At the rear of a slide-in fan tray, a small circuit board carries the blind-mate connector. The router's half may lie 1 mm off, across the tray or in height, and your board must let the connector follow it.

In mm: x from the tray's middle, y back from its front. Three fixed shoulder screws hold the board, at x = ±35, y = 417 and x = 0, y = 385. Their shoulders are 4 across and 4 long between end faces. The connector is screwed on with M3 at x = ±14.5, y = 414 and has 2 mm pegs at x = ±14.5, y = 420.5. Fans end at y = 378.5, a steel side wall stands at x = -42, and the tray ends at y = 424. Loose wires lead to the next board. Supply is 12 V, 3.2 A. Connector forces act along y. Yearly need: 4,000.

The connector has to move in two directions but resist its plugging force in the third, and slots on the long shoulders do that. Each shoulder screw gets a slot of 6.4 × 4.3 mm. Across the tray this gives 1.2 mm each way; along y it leaves only 0.15 mm, so the shoulders take the push. The board is 1.6 mm FR4, so a 4 mm shoulder leaves 2.4 mm in height, or 1.2 mm each way from the middle.

It measures 80 × 44 mm. Moved fully toward the side wall it still clears it by 0.8 mm. The front edge is 1.5 mm behind the fans, and the rear edge is level with the tray's end.

Two 3.4 mm holes take the connector's screws, and 2.2 mm holes its pegs, so the solder joints don't carry the plugging force alone. Corners are rounded to 1 mm.

The model, in CadQuery:

```python
"""Control board."""

import cadquery as cq

PANEL_END = 424
M3_CLEAR = 3.4
ROWS = 7
ROW_PITCH = 53
FIRST_ROW = 40.5
ROW_Y = [FIRST_ROW + i * ROW_PITCH for i in range(ROWS)]
GAP_Y = [y + ROW_PITCH / 2 for y in ROW_Y]
POST_X = 35
REAR_POST = 417
SPACERS = [(-POST_X, REAR_POST), (POST_X, REAR_POST), (0, GAP_Y[-1])]
PCB_T, PCB_R = 1.6, 1
CONTROL_W, CONTROL_START = 80, 380
SHOULDER_D = 4
SHOULDER_L = 4
FLOAT_SLOT = 4.3
FLOAT = (SHOULDER_L - PCB_T) / 2
PLUG_W = 21
GUIDE_W = 8
GUIDE_Y = 414
GUIDE_PEG_HOLE = 2.2
GUIDE_PEG_DY = 6.5
GUIDES = [(side * (PLUG_W + GUIDE_W) / 2, GUIDE_Y) for side in (-1, 1)]

board = (
    cq.Workplane("XY")
    .center(0, (CONTROL_START + PANEL_END) / 2)
    .rect(CONTROL_W, PANEL_END - CONTROL_START)
    .extrude(PCB_T)
    .edges("|Z")
    .fillet(PCB_R)
    .faces(">Z")
    .workplane(origin=(0, 0, 0))
    .pushPoints(SPACERS)
    .slot2D(SHOULDER_D + 2 * FLOAT, FLOAT_SLOT)
    .cutThruAll()
    .pushPoints(GUIDES)
    .hole(M3_CLEAR)
    .pushPoints([(x, y + GUIDE_PEG_DY) for x, y in GUIDES])
    .hole(GUIDE_PEG_HOLE)
)

result = board
```
